Between a motor's tachometer cup and its encoder cover we need a ring that carries the encoder's bracket and seals both joints to IP65, 1,500 times a year. The cup is 88 mm outside with a 73 mm bore and four M3 threads on an 80.5 mm circle, the first at 72 degrees; counted rearward from its end face, the bracket's feet seat at 1 mm on two M2.5 screws at radius 24.5 (133 and 313 degrees), and the cover's rim seats at 14. The cover enters 12 mm with a 64.93 mm spigot that widens to 65.93 near its rim, has an O-ring 65.7 mm across before it is squeezed, and is gripped in a groove at 9; an 8 mm shaft turns through the middle, and a screwdriver must reach a trimmer ahead of the floor at radius 29.5, 238 degrees. All angles count clockwise from the top, looking rearward.

Everything here that matters is round and concentric, so I turn it from a sawn slug of 6061 in two chuckings and drill it afterwards. No casting die is needed.

A 72.93 mm spigot with its own O-ring enters the cup. The floor is 6.5 mm thick, enough thread for the bracket's M2.5 screws, with a 20 mm hole for the shaft and a 5 mm one for the screwdriver.

The cover is held by four radial M4 set screws at 9 mm, which leaves its rim free of screw heads. Their holes could cut the cover's O-ring as it goes in. So the bore is 66 mm at the mouth, wide enough for the free ring to pass, and narrows to 65 only beyond the holes, where the ring seals. The M3 heads are sunk 4 mm into the rear face, outside both seals. The outside is 90 mm, stepped to 89 next to the cup.

CAD program (build123d, mm):

```python
"""Encoder adapter."""

from build123d import *

ADAPTER_AT = 201
COVER_AT = 215
SPIGOT_PLAY = 0.07  # on the diameter of every spigot
LEAD_IN, EDGE_BREAK = 0.5, 0.3
GROOVE_W = 2.1
GROOVE_DEPTH = 1.15
CLEAR = {2.5: 2.9, 3: 3.4, 4: 4.5, 5: 5.5}  # clearance holes
QUARTERS = (0, 90, 180, 270)
CUP_BORE = 73
ADAPTER_D, ADAPTER_STEP_D, ADAPTER_STEP_L = 90, 89, 4
ADAPTER_L = COVER_AT - ADAPTER_AT
ADAPTER_SPIGOT_L, ADAPTER_FLOOR, ADAPTER_HOLE, ADAPTER_BORE = 5.5, 1, 20, 65
ADAPTER_MOUTH, ADAPTER_MOUTH_AT = 66, 7  # wide enough for the cover's O-ring to pass the screw holes untouched
ADAPTER_GROOVE_AT = -3.6
SET_SCREW_AT = 210
SET_SCREW_ANGLE = 27
ADAPTER_SCREW_CIRCLE = 80.5
ADAPTER_SINK_D = 6.5
ADAPTER_SINK = 4
ADAPTER_SCREW_ANGLE = SET_SCREW_ANGLE + 45
TRIMMER_R, TRIMMER_ANGLE, TRIMMER_HOLE = 29.5, 238, 5  # with the cover off, a driver reaches the board's trimmer through the floor
SOCKET_ANGLE = 43
SPRING_SCREW_R, SPRING_ANGLE = 24.5, SOCKET_ANGLE + 90
DOWN = (Align.CENTER, Align.CENTER, Align.MAX)


def axial(z, angle=0, r=0):
    """A place whose z runs along the shaft."""
    return Rot(0, 0, angle) * Pos(r, 0, z)


def radial(z, angle, r):
    """A place whose z points away from the shaft."""
    return axial(z, angle, r) * Rot(0, 90, 0)


def section(points):
    """Half section of a turned piece, from (radius, z) corners."""
    with BuildSketch(Plane.XZ) as half:
        with BuildLine():
            Polyline(*points, close=True)
        make_face()
    return half.sketch


def band(inner_r, outer_r, z0, z1):
    return section([(inner_r, z0), (outer_r, z0), (outer_r, z1), (inner_r, z1)])


def ring_groove(bore, z):
    """Section of an O-ring groove on the spigot that enters this bore."""
    return band(bore / 2 - GROOVE_DEPTH, bore / 2, z, z + GROOVE_W)


ADAPTER_SPIGOT_R = (CUP_BORE - SPIGOT_PLAY) / 2
ADAPTER_FRONT = [(ADAPTER_SPIGOT_R - LEAD_IN, -ADAPTER_SPIGOT_L), (ADAPTER_SPIGOT_R, -ADAPTER_SPIGOT_L + LEAD_IN), (ADAPTER_SPIGOT_R, 0), (ADAPTER_STEP_D / 2 - LEAD_IN, 0), (ADAPTER_STEP_D / 2, LEAD_IN),
                 (ADAPTER_STEP_D / 2, ADAPTER_STEP_L), (ADAPTER_D / 2, ADAPTER_STEP_L)]
ADAPTER_BACK = [(ADAPTER_D / 2 - LEAD_IN, ADAPTER_L), (ADAPTER_D / 2, ADAPTER_L - LEAD_IN)]
ADAPTER_INSIDE = [(ADAPTER_MOUTH / 2 + EDGE_BREAK, ADAPTER_L), (ADAPTER_MOUTH / 2, ADAPTER_L - EDGE_BREAK), (ADAPTER_MOUTH / 2, ADAPTER_MOUTH_AT), (ADAPTER_BORE / 2, ADAPTER_MOUTH_AT - 1.2),
                  (ADAPTER_BORE / 2, ADAPTER_FLOOR), (ADAPTER_HOLE / 2, ADAPTER_FLOOR), (ADAPTER_HOLE / 2, -ADAPTER_SPIGOT_L)]

with BuildPart() as adapter:
    revolve(section([*ADAPTER_FRONT, *ADAPTER_BACK[::-1], *ADAPTER_INSIDE]), Axis.Z)
    revolve(ring_groove(CUP_BORE, ADAPTER_GROOVE_AT), Axis.Z, mode=Mode.SUBTRACT)
    with Locations([axial(ADAPTER_L, ADAPTER_SCREW_ANGLE + a, ADAPTER_SCREW_CIRCLE / 2) for a in QUARTERS]):
        CounterBoreHole(CLEAR[3] / 2, ADAPTER_SINK_D / 2, ADAPTER_SINK)
    with Locations([radial(SET_SCREW_AT - ADAPTER_AT, SET_SCREW_ANGLE + a, ADAPTER_D / 2) for a in QUARTERS]):
        Cylinder(4 / 2, (ADAPTER_D - ADAPTER_BORE) / 2 + 1, align=DOWN, mode=Mode.SUBTRACT)  # M4
    with PolarLocations(SPRING_SCREW_R, 2, SPRING_ANGLE):
        Hole(2.5 / 2)  # M2.5
    with PolarLocations(TRIMMER_R, 1, TRIMMER_ANGLE):
        Hole(TRIMMER_HOLE / 2)

result = adapter.part
```
